Design the piece that joins a fire monitor's outlet elbow to its screw-on nozzle. Positions run along the jet from the elevation axis.
- Elbow: cast aluminium, 90 outside, 74 bore, ending at 60.
- A 6 mm steel bracket with an 85.6 hole is clamped at 78 to 84 by the nozzle.
- Nozzle: female M85 × 2 thread from 84 to 103, then a smooth 82 bore from 108 for a seal. Inside it, a support ring of 70 bore starts at 118.6; this piece must hold it in place through a 2 mm rubber washer, squeezed to 1.6.
- 16 bar inside, and 3.6 kN of jet recoil toward the elbow.
- The nozzle comes off for service; the joint must stay tight.
- Wet, outdoors, often knocked. We build 60 a year.

Since the elbow is cast aluminium, the adaptor is turned from 6061-T6 and welded to it. Its rear end is 94 across against the elbow's 90, with a 7 mm chamfer for the weld. A chamfer of 2 mm would end flush with the elbow, so the two 8 mm walls would meet square, and a weld from outside would fuse only part of their depth. At 7 mm it opens a groove 5 deep in the wall, which the weld fills, and leaves a 3 mm root to melt through.

The face at 78 is the shoulder against which the nozzle clamps the bracket. A relief 82 across runs from there to 82, and the M85 × 2 thread from 82 to 102. A few drops of low-strength anaerobic compound on the thread keep knocks from loosening the nozzle, and still let it come off for service. Beyond it, an 81.9 spigot carries an O-ring of 2.5 cord in a groove 78 across. In the 82 bore that squeezes the cord by a fifth, and the thread stays dry.

With the full 74 bore only 2 mm would remain under that groove. The bore therefore tapers to 70, which leaves 4 mm and meets the support ring without a step.

At 16 bar the nozzle pulls with 8.4 kN. The thinnest section, 82 over 74 at the thread relief, sees about 9 MPa, which leaves plenty for knocks. The spigot ends at 117, which squeezes the washer to 1.6 and so holds the ring.

The model, in build123d:

```python
"""Nozzle adaptor."""

from build123d import *

G14, G1, G112, G3 = 13.2, 33.2, 47.8, 87.9
PITCH = {3: 0.5, 4: 0.7, 5: 0.8, 6: 1, 8: 1.25, 10: 1.5, 12: 1.75, 16: 2, 20: 1.5, 22: 1.5, 25: 1.5, 30: 1.5,
         50: 1.5, 63: 1.5, 85: 2, 120: 1.5, G14: 1.337, G1: 2.309, G112: 2.309, G3: 2.309}
WATERWAY_D = 90
WATERWAY_BORE = 74
BEND_R = 60
NOZZLE_SEAT = 78
ADAPTOR_THREAD = 102
ADAPTOR_SEAL = 112
ADAPTOR_END = 117
ADAPTOR_D = 82


def turned(*rows, on=Plane.XY, mode=Mode.ADD):
    """Revolves a closed profile of (diameter, z) or (diameter, z, chamfer) about the normal of a plane."""
    corners = [Vector(row[0] / 2, row[1]) for row in rows]
    points = []
    for k, (row, corner) in enumerate(zip(rows, corners)):
        neighbours = corners[k - 1], corners[(k + 1) % len(rows)]
        points += [corner + (n - corner).normalized() * row[2] for n in neighbours] if len(row) > 2 else [corner]
    with BuildSketch(Plane(on.origin, on.x_dir, -on.y_dir)) as profile:
        Polygon(*points, align=None)
    revolve(profile.sketch, Axis(on.origin, on.z_dir), mode=mode)


def stud(d, shoulder, tip):
    """Profile rows of a male thread with its relief and chamfer, in rising z."""
    pitch, way = PITCH[d], 1 if tip > shoulder else -1
    root, relief = d - round(1.5 * pitch, 1), shoulder + way * round(2 * pitch, 1)
    return [(root, shoulder), (root, relief), (d, relief), (d, tip, round(0.7 * pitch, 1))][::way]


def turned_piece(*rows):
    with BuildPart() as part:
        turned(*rows)
    return part.part


def seal_groove(d, z, play=0.1):
    """Profile rows of a groove for a 2.5 mm O-ring in a spigot, in rising z."""
    return [(d - play, z - 1.7), (d - 4, z - 1.7), (d - 4, z + 1.7), (d - play, z + 1.7)]


spigot = ADAPTOR_D - 0.1

# The chamfer at the rear is the groove for the elbow's weld; the thread gets low-strength anaerobic compound
result = turned_piece((WATERWAY_BORE, BEND_R), (WATERWAY_D + 4, BEND_R, 7), (WATERWAY_D + 4, NOZZLE_SEAT), *stud(85, NOZZLE_SEAT, ADAPTOR_THREAD),
                    (spigot, ADAPTOR_THREAD), *seal_groove(ADAPTOR_D, ADAPTOR_SEAL), (spigot, ADAPTOR_END, 0.5), (WATERWAY_BORE - 4, ADAPTOR_END),
                    (WATERWAY_BORE - 4, ADAPTOR_THREAD), (WATERWAY_BORE, NOZZLE_SEAT))
```
